- Last gear of a mini servo. It turns the horn and the position sensor, 90° each way from the middle; the end stops lie 5° further.
- Heights are from the gearbox floor, on the gear's axis.
- Driven by 7 teeth, module 0.4, pressure angle 25°, shift +0.25, 6.0 mm away; the ratio is 23 : 7.
- Below: a gear that ends at 4.90, and the sensor's 1.3 mm steel shaft, flatted to 1.0 mm, which ends at 7.95. The sensor must follow without play.
- Above: a fixed collar, 5.08 mm bore, 6.6 mm outside, from 9.15 to 11.0.
- Two fixed ribs hang down to 9.15, outside radius 3; their near faces lie 110° either side of the direction away from the driver. The roof is at 9.9, the wall at radius 5.0.
- The horn has a 21-tooth spline, 4.8 mm over and 4.3 mm at the roots, from 11.2 to 14.0. A 2 mm tapping screw holds it and reaches down to 9.7.
- 0.16 N m at stall.
- 5,000 a year for kits, 100,000 for bare servos.

Teeth, bearing, end stop, spline and screw thread all meet in this piece. Acetal suits them: it slides well, hardly swells and takes a tapping screw.

- The wheel is 4 mm wide, because its teeth carry 0.16 / 0.0046 = 35 N.
- A 5.0 mm journal runs in the collar with 0.08 mm of play. A 6.2 mm shoulder below it takes thrust, with 0.05 mm free.
- The nub stands 0.8 mm above the wheel, on the side away from the driver, where teeth never mesh. It is 30° wide, so it meets the ribs at 110 - 15 = 95°.
- The socket fits the flatted shaft. A small rib opposite the flat is crushed by 0.08 mm and takes out the play.
- A ring, 2.6 mm deep, is cored out of the underside to thin the thick middle.
- The screw has a 1.6 mm pilot, 5 mm deep from the spline's end.

The model, in FreeCAD:

```python
"""Output gear. Its underside is z = 0, 4.95 above the gearbox floor; the driver lies along +x.

The constants in _Z count from the servo's bottom, 16 below that floor.
"""

import math
import FreeCAD as App
import Part
from FreeCAD import Vector

SCREW_D = 2
SCREW_PILOT = 1.6
GEAR_WALL = 0.9
DECK_Z = 16
TOWER_Z = 26.8
LEAD_IN, ROOT_R = 0.3, 0.3  # chamfer of bores and ends, radius of moulded inside corners
TOWER_CEILING_Z = TOWER_Z - GEAR_WALL
MESHES = ((9, 47, 0.2), (9, 39, 0.25), (9, 31, 0.3), (7, 23, 0.4))
PRESSURE_ANGLE, SHIFT, BACKLASH, ROOT_ROUND = 25, 0.25, 0.1, 0.4  # degrees, then in modules
PINION_ADDENDUM, WHEEL_ADDENDUM, TIP_CLEARANCE = 0.9, 1, 0.15  # in modules
WHEEL_RELIEF = (0, 0.1, 0, 0)
THRUST_PLAY = 0.05
END_PLAY = 0.1
SEAT_PLAY = 0.2
PRESS = 0.02  # the socket is this much wider than the sensor's shaft, across the flat too
KEY_RIB_D, KEY_RIB_CRUSH = 0.4, 0.08  # in the output gear: it holds the potentiometer's flat without backlash
PIN_BOSS_H = 0.4
FIRST_FACE, SECOND_FACE, THIRD_FACE, OUTPUT_FACE = 0.7, 1.1, 1.8, 4  # at stall the wheels' teeth bear 14, 29, 46 and 53 MPa
GEAR_GAP = 0.3  # between wheels that overlap; their end float takes 0.2 of it at most
GATE_WELL_D = 1.3
GATE_FLOOR_D = 0.8
GATE_WELL_DEPTH = 0.25
FIRST_Z = DECK_Z + PIN_BOSS_H + THRUST_PLAY
SECOND_Z = FIRST_Z + FIRST_FACE + GEAR_GAP
THIRD_Z = SECOND_Z + SECOND_FACE + GEAR_GAP
OUTPUT_Z = THIRD_Z + THIRD_FACE + GEAR_GAP
PIN_SEAT_Z = OUTPUT_Z + OUTPUT_FACE + SEAT_PLAY
JOURNAL_D = 5
THRUST_D = 6.2
SPLINE_D, SPLINE_ROOT_D, SPLINE_TEETH, SPLINE_Z, SPLINE_L = 4.8, 4.3, 21, 27.2, 2.8
OUTPUT_CORE, OUTPUT_PILOT_DEPTH = (3, 5, 2.6), 5  # the ring cored out of the wheel: diameters and depth
OUTPUT_WELL_R = 3.3  # its gate lies in the rim
NUB_ANGLE = 30
NUB_RADII = (3.45, 4.85)
NUB_GAP = 0.15
POT_SHAFT_D = 1.3
POT_FLAT = 1
POT_KEY_L = 3


def polar(radius, degrees):
    return Vector(radius * math.cos(math.radians(degrees)), radius * math.sin(math.radians(degrees)), 0)


def gear_outline(teeth, module, shift, addendum, dedendum, relief, turn):
    """Involute teeth with round roots; one tooth points along turn."""
    alpha, pitch = math.radians(PRESSURE_ANGLE), module * teeth / 2
    root, tip = pitch - (dedendum + relief - shift) * module, pitch + (addendum + shift) * module
    base, foot, step = pitch * math.cos(alpha), root + ROOT_ROUND * module, 360 / teeth
    middle = (foot + tip) / 2

    def half(radius):
        roll = math.acos(min(1, base / radius))
        return math.degrees((math.pi / 2 + 2 * shift * math.tan(alpha) - (BACKLASH + relief) / 2) / teeth + math.tan(alpha) - alpha - math.tan(roll) + roll)

    edges = []
    for k in range(teeth):
        at = turn + k * step
        arcs = (
            [polar(r, at - half(r)) for r in (foot, middle, tip)],
            [polar(tip, at - half(tip)), polar(tip, at), polar(tip, at + half(tip))],
            [polar(r, at + half(r)) for r in (tip, middle, foot)],
            [polar(foot, at + half(foot)), polar(root, at + step / 2), polar(foot, at + step - half(foot))],
        )
        edges += [Part.Arc(*points).toShape() for points in arcs]
    return Part.Face(Part.Wire(edges))


def wheel_outline(mesh, toward):
    """A gap points toward its pinion."""
    _, teeth, module = MESHES[mesh]
    return gear_outline(teeth, module, -SHIFT, WHEEL_ADDENDUM, PINION_ADDENDUM + TIP_CLEARANCE, WHEEL_RELIEF[mesh], toward + 180 / teeth)


def spline_outline():
    step = 360 / SPLINE_TEETH
    tooth = ((SPLINE_ROOT_D, -0.42), (SPLINE_D, -0.14), (SPLINE_D, 0.14), (SPLINE_ROOT_D, 0.42))
    points = [polar(d / 2, (k + share) * step) for k in range(SPLINE_TEETH) for d, share in tooth]
    return Part.Face(Part.makePolygon(points + points[:1]))


def key_shaft(length, more=0.0):
    """The potentiometer's shaft with its flat."""
    shaft = Part.makeCylinder((POT_SHAFT_D + more) / 2, length)
    flat = Vector(POT_FLAT - POT_SHAFT_D / 2 + more / 2, -POT_SHAFT_D / 2, 0)
    return shaft.cut(Part.makeBox(POT_SHAFT_D, POT_SHAFT_D, length, flat))


def sector_outline(inner, outer, middle, angle):
    first, last = middle - angle / 2, middle + angle / 2
    return Part.Face(Part.Wire([
        Part.Arc(polar(inner, first), polar(inner, middle), polar(inner, last)).toShape(),
        Part.LineSegment(polar(inner, last), polar(outer, last)).toShape(),
        Part.Arc(polar(outer, last), polar(outer, middle), polar(outer, first)).toShape(),
        Part.LineSegment(polar(outer, first), polar(inner, first)).toShape(),
    ]))


def gate_well(radius, depth=GATE_WELL_DEPTH):
    """The hollow in a wheel's underside, on its y axis."""
    return Part.makeCone(GATE_WELL_D / 2, GATE_FLOOR_D / 2, depth, Vector(0, radius, 0))


thrust, spline = PIN_SEAT_Z - THRUST_PLAY - OUTPUT_Z, SPLINE_Z - OUTPUT_Z
top = spline + SPLINE_L
gear = wheel_outline(3, 0).extrude(Vector(0, 0, OUTPUT_FACE))
gear = gear.multiFuse([
    Part.makeCylinder(THRUST_D / 2, thrust),
    Part.makeCylinder(JOURNAL_D / 2, spline - END_PLAY),
    sector_outline(*NUB_RADII, 180, NUB_ANGLE).extrude(Vector(0, 0, TOWER_CEILING_Z - NUB_GAP - OUTPUT_Z)),
    spline_outline().extrude(Vector(0, 0, top)),
]).removeSplitter()

corner = [
    Vector(SPLINE_D / 2 - LEAD_IN - 0.1, 0, top),
    Vector(SPLINE_D / 2 + 0.1, 0, top - LEAD_IN - 0.2),
    Vector(SPLINE_D / 2 + 0.1, 0, top),
]
chamfer = Part.Face(Part.makePolygon(corner + corner[:1]))
gear = gear.cut(chamfer.revolve(Vector(0, 0, 0), Vector(0, 0, 1), 360))

ring = Part.makeCylinder(OUTPUT_CORE[1] / 2, OUTPUT_CORE[2]).cut(Part.makeCylinder(OUTPUT_CORE[0] / 2, OUTPUT_CORE[2]))
ring = ring.makeFillet(ROOT_R, [e for e in ring.Edges if e.CenterOfMass.z > OUTPUT_CORE[2] - 0.01])
gear = gear.cut(ring)
gear = gear.cut(gate_well(OUTPUT_WELL_R))

key_l = POT_KEY_L + SEAT_PLAY
rib = Part.makeCylinder(KEY_RIB_D / 2, key_l, Vector(KEY_RIB_CRUSH - (POT_SHAFT_D + KEY_RIB_D) / 2, 0, 0))
gear = gear.cut(key_shaft(key_l, PRESS).cut(rib))
gear = gear.cut(Part.makeCone((POT_SHAFT_D + LEAD_IN) / 2, (POT_SHAFT_D - LEAD_IN) / 2, LEAD_IN))

down = Vector(0, 0, -1)
gear = gear.cut(Part.makeCylinder(SCREW_PILOT / 2, OUTPUT_PILOT_DEPTH, Vector(0, 0, top), down))
gear = gear.cut(Part.makeCone(SCREW_D / 2, 0, SCREW_D / 2, Vector(0, 0, top), down))

result = gear.removeSplitter()
Part.show(result)
```
